A long, thin cover hides the belt and rails on the bridge of a soldering machine. It needs an end piece at each column that carries it and closes its end. Heights are from the bridge's middle, depths from the column's front face.
- The cover is 66 high and lies 9 to 17 ahead of the column. It ends 10 short of the column's outer side.
- It has two M4 screw channels in its end, 12.5 ahead, at heights of 16 and -16.
- The column has M3 threads in its front, 7 in from its outer side, at heights of 24 and -24.
- The end piece finishes flush with the column's side.
- Someone may lean on the cover with 100 N, shared by both ends.
- The same piece must fit left and right. 600 a year.

The cover has to hang ahead of the column, so the piece is a solid spacer 17 deep, which reaches from the column to the cover's front. It fills the 10 mm between the cover's end and the column's side.

Two 4.5 mm holes run sideways into the cover's channels, and two 3.4 mm holes run back into the column. They cross in direction but lie 8 mm apart in height, which leaves 4 mm of metal between them.

It is 84 high, 9 more than the cover at each end, so the cover's whole end is hidden. The front corners slope back from 30 to 42 mm above and below the middle; the flat between them seats the M3 heads. Upper and lower halves mirror each other, so turning the piece over makes the other hand.

Half of 100 N on two M3 screws is no load to size by. It is milled from 6061.

The part in CadQuery (millimetres):

```python
"""X cover cap."""

import cadquery as cq

CLEAR = {3: 3.4, 4: 4.5, 5: 5.5, 6: 6.6, 8: 9}


def pair(half, middle=0):
    return (middle - half, middle + half)


BASE_X = 310
COLUMN_W = 30
X_COVER_Y, X_CAP_T, X_CAP_SCREW_X, X_CAP_SCREW_Z = -17, 10, 333, pair(24)
X_COVER_PORTS = [(-12.5, z) for z in pair(16)]  # y, z

cap = (
    cq.Workplane("YZ")
    .polyline([(0, -42), (0, 42), (-7, 42), (X_COVER_Y, 30), (X_COVER_Y, -30), (-7, -42)])
    .close()
    .extrude(X_CAP_T)
)
cap = cap.cut(
    cq.Workplane("YZ").pushPoints(X_COVER_PORTS).circle(CLEAR[4] / 2).extrude(X_CAP_T)
)
cap = cap.cut(
    cq.Workplane("XZ")
    .pushPoints([(X_CAP_SCREW_X + X_CAP_T - BASE_X - COLUMN_W, z) for z in X_CAP_SCREW_Z])
    .circle(CLEAR[3] / 2)
    .extrude(-X_COVER_Y)
)

result = cap
```
